Between the headband and the mesh visor of a face shield sits a guard that closes the gap above the brow and swings up with the visor through 100°. Measured from the middle of its pivot axis (x back, z up, mm), it turns on 9 mm sleeves between washers whose faces lie at y = ±95 outside and, for a 2 mm rubber washer to be squeezed by 0.2 to 0.3, the headband's 28 mm bosses, which end at y = ±91.05 inside; two opposite stop lugs a side, 26° wide at 8 to 12 radius, pass through it 50° forward of straight down when lowered, and push with 180 N each. The visor, curved to 95.1 radius about x = -74, is held by 4 mm stems at z = 24.5, at x = -169 in front, (-94, ±93) and, for a later wider one, (-31, ±95), with spare holes at (-76, ±95), while the headband inside reaches x = -124 and z = 77; 100,000 a year are needed.

The guard is a shell with holes on several sides, so I mould it in PP with slides for rim, ears and holes. Washer and boss leave 3.95 mm. A wall of 2.2 mm leaves 1.75 mm for the rubber, which is a squeeze of 0.25 mm at the pivot. With the rim's 0.6° draft carried on down the ears' inside, the squeeze 14 mm above and below the pivot would be 0.40 and 0.10 mm, which misses the 0.2 to 0.3 mm by 0.1 mm each way. So from z = 16 to the ears' foot that draft is only 0.1°, and the squeeze stays within 0.23 to 0.27 mm. The core is polished there along its draw, to let the ears go. A step of 0.14 mm at z = 16, 2 mm clear of the bosses, leads to the rim, which keeps its 0.6°.

An upright rim of 95 mm radius, 18 mm high, gives the visor a seat with 0.1 mm of play. Above it a half dome of 98.5 mm radius closes the gap. Raised ridges 1 mm high run across the dome, and the rear edge slopes.

Each ear is 34 mm wide with a 9.3 mm hole. Its two curved slots span 100 + 26 = 126°, so their ends are the stops. A lug presses a slot's end with 180/(4 x 2.2) = 20 MPa, and 4.6 mm of plastic remains outside the slots. The stem holes are 4.3 mm wide.

The part in CadQuery (millimetres):

```python
"""Brow guard."""

from math import asin, cos, degrees, radians, sin, tan
import cadquery as cq

DRAFT = 0.6
SLOPE = tan(radians(DRAFT))
PLAY = 0.2
THROUGH = 150  # reach of a cut that goes right through
AXIS_X = -74  # upright axis that guard and visor curve round
RIM_R, RIM_FOOT, RIM_TOP = 95, 17, 35
GUARD_WALL, EDGE_LAND = 2.2, 1
DOME_R, DOME_Z = 98.5, 6.5
EAR_R, EAR_ARC, EAR_FRONT, EAR_FILLET = 17, (195, 162), -22, 6
EAR_DRAFT, EAR_TOP = 0.1, 16  # the ears' inside is nearly upright, for an even squeeze of the rubber washer
SHOULDER_X, SHOULDER_Z, EDGE_ANGLE = 19, 42, 37.5  # the sloping rear edge
PANEL_H, PANEL_EDGE = 0.5, [(-162, 24), (-134, 41), (-94, 46), (-40, 46)]
RIDGE_H = 1
RIDGES = [([(-111, 0), (-92, 50), (-46, 84), (14, 92)], [(-97, 0), (-82, 48), (-37, 82), (14, 90)]),
          ([(-76, 0), (-58, 49), (-28, 75), (14, 91)], [(-50, 0), (-40, 30), (-15, 55), (14, 70)])]  # front and rear edges in plan
LOCK_Z, SIDE_LOCK_ANGLE, REAR_LOCK_X, SPARE_HOLE_X = 24.5, 78, -31, -76
LOBE_D, LOBE_PITCH = 4.3, 3.8
LIFT = 100
STOP_R = 10
STOP_T = 4
STOP_SPAN = 26
SLEEVE_D = 9


def polar(r, angle):
    """The point at a radius and an angle in degrees."""
    return r * cos(radians(angle)), r * sin(radians(angle))


def sector(sketch, inner, outer, start, end):
    """A piece of a ring between two angles."""
    middle = (start + end) / 2
    return (
        sketch.moveTo(*polar(inner, start))
        .threePointArc(polar(inner, middle), polar(inner, end))
        .lineTo(*polar(outer, end))
        .threePointArc(polar(outer, middle), polar(outer, start))
        .close()
    )


def hood(dome_r, rim_r, knee, slope=0, ear_slope=0):
    """A solid dome on an upright rim: round at the front, straight behind. Up to the ears' top it has a slope of its own."""
    start = degrees(asin((knee - DOME_Z) / dome_r))
    dome_x, _ = polar(dome_r, start)
    mid_x, mid_z = polar(dome_r, (start + 90) / 2)
    section = (
        cq.Workplane("YZ", origin=(AXIS_X, 0, 0))
        .moveTo(0, -THROUGH)
        .lineTo(rim_r + THROUGH * ear_slope, -THROUGH)
    )
    if ear_slope != slope:  # a small step between ears and rim
        section = section.lineTo(rim_r - EAR_TOP * ear_slope, EAR_TOP).lineTo(rim_r - EAR_TOP * slope, EAR_TOP)
    section = (
        section.lineTo(rim_r - knee * slope, knee)
        .lineTo(dome_x, knee)
        .threePointArc((mid_x, DOME_Z + mid_z), (0, DOME_Z + dome_r))
        .close()
    )
    front_half = section.revolve(180, (0, 0, 0), (0, 1, 0))
    rear_half = section.toPending().extrude(THROUGH, combine=False).mirror("XZ", union=True)
    return front_half.union(rear_half)


def relief(plans, height):
    """A raised field on the dome, with upright edges."""
    field = cq.Workplane("XY")
    for plan in plans:
        field = field.union(plan.extrude(THROUGH))
    return field.intersect(hood(DOME_R + height, RIM_R, RIM_FOOT))


def both_sides(half):
    """Points from one side of the head to the other."""
    return [(x, -y) for x, y in reversed(half) if y] + half


fall, front = tan(radians(EDGE_ANGLE)), AXIS_X - THROUGH
land_r = DOME_R - GUARD_WALL + EDGE_LAND

panel = cq.Workplane("XY", origin=(0, 0, RIM_TOP)).spline(both_sides(PANEL_EDGE)).close()
ridges = []
for edges in RIDGES:
    first, second = [both_sides(points) for points in edges]
    ridges.append(
        cq.Workplane("XY", origin=(0, 0, RIM_TOP))
        .spline(first)
        .lineTo(*second[-1])
        .spline(second[::-1])
        .close()
    )

guard = (
    hood(DOME_R, RIM_R, RIM_TOP)
    .union(relief([panel], PANEL_H))
    .union(relief(ridges, RIDGE_H))
    .cut(hood(DOME_R - GUARD_WALL, RIM_R - GUARD_WALL, RIM_TOP - GUARD_WALL, SLOPE, tan(radians(EAR_DRAFT))))
)

# Side outline: rim, ear and sloping rear edge, which ends in a blunt land
ear_start, ear_size = EAR_ARC
side = (
    cq.Workplane("XZ", origin=(0, THROUGH, 0))
    .moveTo(*polar(EAR_R, ear_start))
    .threePointArc(polar(EAR_R, ear_start + ear_size / 2), polar(EAR_R, ear_start + ear_size))
    .lineTo(SHOULDER_X, SHOULDER_Z)
    .lineTo(front, SHOULDER_Z + (SHOULDER_X - front) * fall)
    .lineTo(front, RIM_FOOT)
    .lineTo(EAR_FRONT, RIM_FOOT)
    .close()
    .extrude(2 * THROUGH)
    .edges("|Y")
    .filter(lambda e: e.Center().z > 0 and e.Center().x > EAR_FRONT - 1)
    .fillet(EAR_FILLET)
)
guard = guard.intersect(side)
guard = guard.cut(
    cq.Workplane("XY")
    .center(SHOULDER_X + (SHOULDER_Z - DOME_Z) / fall, 0)
    .ellipse(land_r / fall, land_r)
    .extrude(THROUGH)
)

# Pivot holes, stop slots, three-lobed holes and the plain holes of the front three locks
pivot = cq.Workplane("XZ", origin=(0, THROUGH, 0)).circle((SLEEVE_D + 1.5 * PLAY) / 2)
slot_span, slot_room = STOP_SPAN + LIFT, 2 * PLAY
for middle in (-90, 90):
    pivot = sector(
        pivot,
        STOP_R - STOP_T / 2 - slot_room,
        STOP_R + STOP_T / 2 + slot_room,
        middle - slot_span / 2,
        middle + slot_span / 2,
    )
guard = guard.cut(pivot.extrude(2 * THROUGH))

for shift in (-LOBE_PITCH, 0, LOBE_PITCH):
    guard = guard.cut(
        cq.Workplane("XZ", origin=(0, THROUGH, 0))
        .pushPoints([(SPARE_HOLE_X + shift, LOCK_Z), (REAR_LOCK_X - LOBE_PITCH + shift, LOCK_Z)])
        .circle(LOBE_D / 2)
        .extrude(2 * THROUGH)
    )

lock_hole = (
    cq.Workplane("YZ", origin=(AXIS_X - RIM_R, 0, LOCK_Z))
    .circle(LOBE_D / 2)
    .extrude(2 * GUARD_WALL)
)
for angle in (0, SIDE_LOCK_ANGLE, -SIDE_LOCK_ANGLE):
    guard = guard.cut(lock_hole.rotate((AXIS_X, 0, 0), (AXIS_X, 0, 1), angle))

result = guard
```
